Four of these sit side by side on the back of a sensing glove, one per finger, 20 mm apart; that is 200 a year. Each holds a flat rotary sensor and the fixed bar of a small linkage.

The datum is the linkage's lower pivot: x across the hand, y toward the palm, z toward the fingertip.

- The glove's shelf is at y = -1, with pilots for 2.5 mm screws at x = 7.5, z = -13 and -22.
- The fixed bar is 2.4 mm thick and lies from x = 0 to 2.4. A 2.5 mm screw holds it at y = -7.5, z = -3.5, and a 2.6 mm hole at y = -6.5, z = -9 locates it.
- The sensor's axis is at y = -12.2, z = 4.4. Its case is 11 x 12 x 2.1 mm, with three lugs and wires. A crank's 3.95 mm journal enters it from the bar's side; the crank's hub ends at x = 13.4.
- A return spring of up to 25 N mm leans on the block near the bar's screw.
- The next finger's screw heads begin at x = 17.8.

Everything has to fit between the bar at x = 2.4 and the next finger's screw heads at 17.8. The block ends at 17.3.

The sensor's seat is at x = 15, on a floor 1.4 mm thick whose bore guides the crank's journal. The bore is drawn at 3.8 mm and reamed to 4 mm after printing, before the sensor goes in. The journal then has 0.05 mm of play in it, and 0.15 mm in the sensor (0.05 in the rotor's 4 mm hole and 0.1 round the rotor), so the floor takes the spring's side thrust. A 4.2 mm bore would leave 0.25 mm, and the sensor would take the thrust. The sensor's glue sets with the crank in place, which centres it. The floor leaves the crank's hub 0.2 mm of play. The sensor lies between two cheeks with 0.1 mm round it, so its case can't turn with the shaft. It is glued in, and a groove leads its wires to the rear.

For the fixed bar there is one screw pilot and a 2.4 mm peg, which together stop it from turning. A round nose about the screw runs the length of the crank's hub and gives the spring's leg its rest.

Two counterbored holes take the shelf screws. I print it in PETG on the sensor's side, in fine layers, because the sensor's seat and the peg are small. The floors of the seat and the groove then hang 2.3 mm above the bed, and need support, which the model lacks.

CAD program (build123d, mm):

```python
"""Sensor block."""

import math
from build123d import *

CUT = Mode.SUBTRACT
PLAY = 0.2  # between faces that slide
LINK_PLAY = 0.1
REAMING = 0.2  # left on the diameter of a printed bore for the reamer
LARGE_PILOT, LARGE_CLEAR = 2, 2.7  # for 2.5 mm tapping screws
LARGE_HEAD = 5.4
SEAM_W = 0.6
SEAM_DEEP = 0.3
LATTICE_A = (13, 70)
BAR_T = 2.4
CRANK_HUB_TO = 13.4
BLOCK_X, BLOCK_Y, BLOCK_Z, BLOCK_SEAM = 17.3, (-12, -1), (-27, -6), -5
BASE_SCREW, BASE_PEG, PEG_D, BLOCK_SEAT, NOSE_R = (-7.5, -3.5), (-6.5, -9), 2.4, 3, 2.9
BLOCK_SCREWS = [(7.5, -13), (7.5, -22)]
POT_W = 11
POT_L = 12
POT_T = 2.1
POT_SHAFT_D = 4
CUP_FLOOR = 1.4
POT_LUGS, POT_LUG_REACH, POT_LUG_ANGLE = (-2.5, 0, 2.5), 8, 30  # the middle lug is the wiper


def sin(degrees):
    return math.sin(math.radians(degrees))


def cos(degrees):
    return math.cos(math.radians(degrees))


def frame(origin, z_dir, x_dir=None):
    return Location(Plane(origin, x_dir=x_dir, z_dir=z_dir))


def point(place, *at):
    return (place * Pos(*at)).position if at else place.position


def way(place, *direction):
    return point(place, *direction) - place.position


def block(x, y, z, mode=Mode.ADD, place=Location()):
    """A box between three pairs of limits."""
    with Locations(place * Pos(sum(x) / 2, sum(y) / 2, sum(z) / 2)):
        Box(abs(x[1] - x[0]), abs(y[1] - y[0]), abs(z[1] - z[0]), mode=mode)


def boss(at, along, d, length, mode=Mode.ADD):
    with Locations(frame(at, along)):
        Cylinder(d / 2, length, align=(Align.CENTER, Align.CENTER, Align.MIN), mode=mode)


def webbed(*chains):
    """A sketch of circles (x, y, radius); the neighbours of a chain are joined along their tangents."""
    with BuildSketch() as sketch:
        for chain in chains:
            for x, y, r in chain:
                with Locations((x, y)):
                    Circle(r)
            for (x0, y0, r0), (x1, y1, r1) in zip(chain, chain[1:]):
                heading, spread = math.atan2(y1 - y0, x1 - x0), math.acos((r0 - r1) / math.hypot(x1 - x0, y1 - y0))
                ends = [(x0, y0, r0, -1), (x1, y1, r1, -1), (x1, y1, r1, 1), (x0, y0, r0, 1)]
                Polygon(*[(x + r * math.cos(heading + s * spread), y + r * math.sin(heading + s * spread)) for x, y, r, s in ends], align=None)
    return sketch.sketch


def outline(corners, radius=0):
    if sum(a[0] * b[1] - a[1] * b[0] for a, b in zip(corners, [*corners[1:], corners[0]])) < 0:
        corners = corners[::-1]
    with BuildSketch() as sketch:
        Polygon(*corners, align=None)
        if radius:
            fillet(sketch.vertices(), radius)
    return sketch.sketch


def across_x(sketch, x, mode=Mode.ADD, place=Location()):
    """A profile in (y, z), extruded between two x."""
    extrude(place * Plane.YZ.offset(x[0]).location * sketch, amount=x[1] - x[0], dir=way(place, 1, 0, 0), mode=mode)


def across_z(sketch, z, mode=Mode.ADD):
    extrude(Pos(0, 0, z[0]) * sketch, amount=z[1] - z[0], dir=(0, 0, 1), mode=mode)


X = (1, 0, 0)
BACK = (0, -1, 0)
LEFT = (-1, 0, 0)


def cell(length, angle):
    return Vector(-length * sin(angle), length * cos(angle))


SENSOR = cell(*LATTICE_A)
POT_FACE = CRANK_HUB_TO + PLAY + CUP_FLOOR
POT_SEAT = frame((POT_FACE, SENSOR.X, SENSOR.Y), LEFT, (0, sin(POT_LUG_ANGLE), -cos(POT_LUG_ANGLE)))  # z along the shaft, x along the lugs


def pot_outline(grow=0):
    with BuildSketch() as sketch:
        Circle(POT_W / 2 + grow)
        Rectangle(POT_L - POT_W / 2 + grow, POT_W + 2 * grow, align=(Align.MIN, Align.CENTER))
    return sketch.sketch


def sensor_head(rear):
    """The front of a sensor block: the seat of the base link, the crank's bearing, the seat of the potentiometer and the groove for its wires."""
    with BuildPart() as head:
        block((BAR_T, BLOCK_X), BLOCK_Y, (rear, BLOCK_Z[1]))
        chamfer(head.edges().filter_by(Axis.X).group_by(Axis.Y)[0].sort_by(Axis.Z)[0], 2)
        across_x(webbed([(*BASE_SCREW, NOSE_R), (*BASE_PEG, 4)]), (BAR_T, POT_FACE))
        across_x(webbed([(SENSOR.X, SENSOR.Y, POT_W / 2 + 0.3), (*BASE_PEG, 4.5)]), (POT_FACE - CUP_FLOOR, POT_FACE))
        block((1, POT_LUG_REACH + 1), (-POT_W / 2 - 1.3, POT_W / 2 + 1.3), (POT_FACE - BLOCK_X, CUP_FLOOR), place=POT_SEAT)  # two cheeks keep it from turning
        boss((BAR_T, *BASE_PEG), LEFT, PEG_D, BAR_T - PLAY)
        boss((BAR_T, *BASE_SCREW), X, LARGE_PILOT, 7, CUT)
        extrude(POT_SEAT * pot_outline(LINK_PLAY), amount=POT_T + 1, dir=X, mode=CUT)
        boss(POT_SEAT.position, LEFT, POT_SHAFT_D - REAMING, CUP_FLOOR, CUT)  # reamed to 4 mm, it guides the crank's journal
        block((0, POT_LUG_REACH + 4), (POT_LUGS[0] - 1.2, POT_LUGS[-1] + 1.2), (-POT_T - 1, 0), CUT, POT_SEAT)
        block((POT_FACE, BLOCK_X), (BLOCK_Y[0] + 2.5, BLOCK_Y[1]), (rear, BASE_SCREW[1]), CUT)
    return head.part


with BuildPart() as body:
    add(sensor_head(BLOCK_Z[0]))
    seam = (BLOCK_SEAM - SEAM_W / 2, BLOCK_SEAM + SEAM_W / 2)
    block((0, BAR_T + SEAM_DEEP), seam, (BLOCK_Z[0], BASE_PEG[1] - 4.5), CUT)
    block((0, BLOCK_X), seam, (BLOCK_Z[0], BLOCK_Z[0] + SEAM_DEEP), CUT)
    across_z(outline([(BAR_T - 1, BLOCK_Y[0] + 2), (BAR_T - 1, BLOCK_Y[0] - 1), (BAR_T + 2, BLOCK_Y[0] - 1)]), BLOCK_Z, CUT)  # bevel
    for x, z in BLOCK_SCREWS:
        boss((x, BLOCK_Y[1], z), BACK, LARGE_CLEAR, BLOCK_SEAT, CUT)
        boss((x, BLOCK_Y[1] - BLOCK_SEAT, z), BACK, LARGE_HEAD, 12, CUT)

result = body.part
```
